The satellite antenna of a running robot sits above its lidar, and this part is the seat between the two. All positions are from the mast's axis.

- Antenna: 130 mm across at its flat base and 134 mm at most, 280 g, with four M4 threads on an 80 mm circle, opening downward. Its lead comes out below, 44 mm from the axis and midway between two of the threads.
- Support: three posts 10 mm across, with M4 threads in their ends, on a 116 mm circle. One is straight behind the axis and one 52 degrees to each side of it. None may be added in front, where the lidar looks.
- The lidar's dome, 54 mm across, ends 5 mm below the seat's underside.
- The part should not show beyond the antenna.
- Shocks of 5 g; rain.
- It is the highest metal on the robot, so it should be light. 50 a year.

With posts only at the back, the antenna overhangs, but it is light: 0.42 kg with its seat, at 5 g, is 21 N. Stress is no concern, and the screws set the thickness. The countersink for an M4 head takes about 2.4 mm, so a 5 mm plate leaves more than half under it.

The antenna covers the posts, so their three screws go in first, from above, with heads below the surface. The antenna then sits flat and is screwed from underneath.

The disc is 134 mm across, the same as the antenna. A 68 mm hole in the middle takes out 3,630 mm² × 5 mm × 2.7 g/cm³ = 49 g and gives the dome more air above it. A separate 10 mm hole at the back, 44 mm from the axis, leads the antenna's cable down behind the lidar.

Milled 6061-T6, anodised black, is enough.

The part in CadQuery (millimetres):

```python
"""Mast roof."""

import math
import cadquery as cq

MAST_TOP = 743
CLEARANCE = {2: 2.4, 2.5: 2.9, 3: 3.4, 4: 4.5, 5: 5.5, 6: 6.6, 8: 9}
SINK_UNDER = 0.15  # a countersunk head lies so far under its face


def polar(diameter, angle):
    return diameter / 2 * math.cos(math.radians(angle)), diameter / 2 * math.sin(math.radians(angle))


def around(count, first=0):
    return [first + 360 * k / count for k in range(count)]


MAST_PLATE_T = 5
ANTENNA_H = 40
ROOF_Z = MAST_TOP - ANTENNA_H - MAST_PLATE_T
POSTS = [polar(116, a) for a in (38, 90, 142)]
POST_SINK = 2.24 * 4 + 2 * SINK_UNDER  # the countersink's diameter at the face
ANTENNA_SCREWS = [polar(80, a) for a in around(4, 45)]

roof = (
    cq.Workplane("XY", origin=(0, 0, ROOF_Z))
    .circle(134 / 2)
    .circle(68 / 2)
    .extrude(MAST_PLATE_T)
    .faces(">Z")
    .workplane(origin=(0, 0, ROOF_Z + MAST_PLATE_T))
    .pushPoints([(0, 44)])
    .hole(10)
    .pushPoints(POSTS)
    .cskHole(CLEARANCE[4], POST_SINK, 90)
    .pushPoints(ANTENNA_SCREWS)
    .hole(CLEARANCE[4])
)

result = roof
```
